In a vacuum pump's base, a sleeve with the spindle's bearings floats on O-rings in a 40 mm bore. This part keeps it from rising out.

Measured from the top face of the boss round that bore:
- Boss: 56 mm outside, with four M3 holes, 8 mm deep, on a 48 mm circle.
- Sleeve: 39.8 mm outside, 28 inside. Its top lies 0.1 mm below the face, and that play must remain.
- Shaft: 17.5 mm diameter, turning at 45,000 rpm through the middle. It may swing 0.2 mm.
- Purge gas flows out along the shaft and must not be throttled; the metering gap of 0.25 mm is further down.
- Rotor above: a hollow 66 mm wide, with its ceiling at 13.9 mm.
- Upward load from the sleeve: 1.5 kN, if air bursts in below the rotor.
- Backing vacuum, bare metal, 1,000 a year.

A flat ring is enough, because the boss's face already sets the sleeve's 0.1 mm of play. It is turned from aluminium 6061 and drilled.

The bore is 19 mm. That leaves 0.75 mm round the shaft, three times the metering gap, so the cap neither rubs nor throttles the purge. It still covers the whole of the sleeve's end. The outside matches the boss at 56 mm and stays 5 mm clear of the rotor's hollow.

At 4 mm thick it bends little: 1.5 kN acts about 7 mm inside the screw circle and gives roughly 30 MPa at the screw holes, and bending between the screws about as much again, against a yield of some 270. Each of the four M3 screws carries about 370 N; prying at the rim could nearly triple that, which a stainless M3 still bears. With 3 mm screw heads on top the height is 7 mm, half of the room below the rotor. The holes are 3.4 mm, as the cap needn't be centred closely.

The model, in OpenSCAD:

```openscad
// Bearing cap.

$fn = 96;

EDGE = 0.4;  // broken edges
BOSS_D = 56;
CAP_T = 4;
CAP_BORE = 19;
CAP_BOLTS = [48, 4, 45];  // bolt circle: diameter, count, first angle
CLEAR_M3 = 3.4;
eps = 0.01;

// A hole of diameter d, down from the current location.
module sink(d, depth) {
    translate([0, 0, -depth - eps])
        cylinder(d = d, h = depth + 2 * eps);
}

// Puts the children at the places on a bolt circle.
module bolt_circle(pattern, z = 0) {
    for (k = [0 : pattern[1] - 1])
        rotate([0, 0, pattern[2] + 360 * k / pattern[1]])
            translate([pattern[0] / 2, 0, z])
                children();
}

module plain_ring(bore, d, high, edge = EDGE) {
    rotate_extrude()
        polygon([
            [bore / 2, 0],
            [d / 2 - edge, 0],
            [d / 2, edge],
            [d / 2, high - edge],
            [d / 2 - edge, high],
            [bore / 2, high]
        ]);
}

difference() {
    plain_ring(CAP_BORE, BOSS_D, CAP_T);
    bolt_circle(CAP_BOLTS, CAP_T)
        sink(CLEAR_M3, CAP_T);
}
```
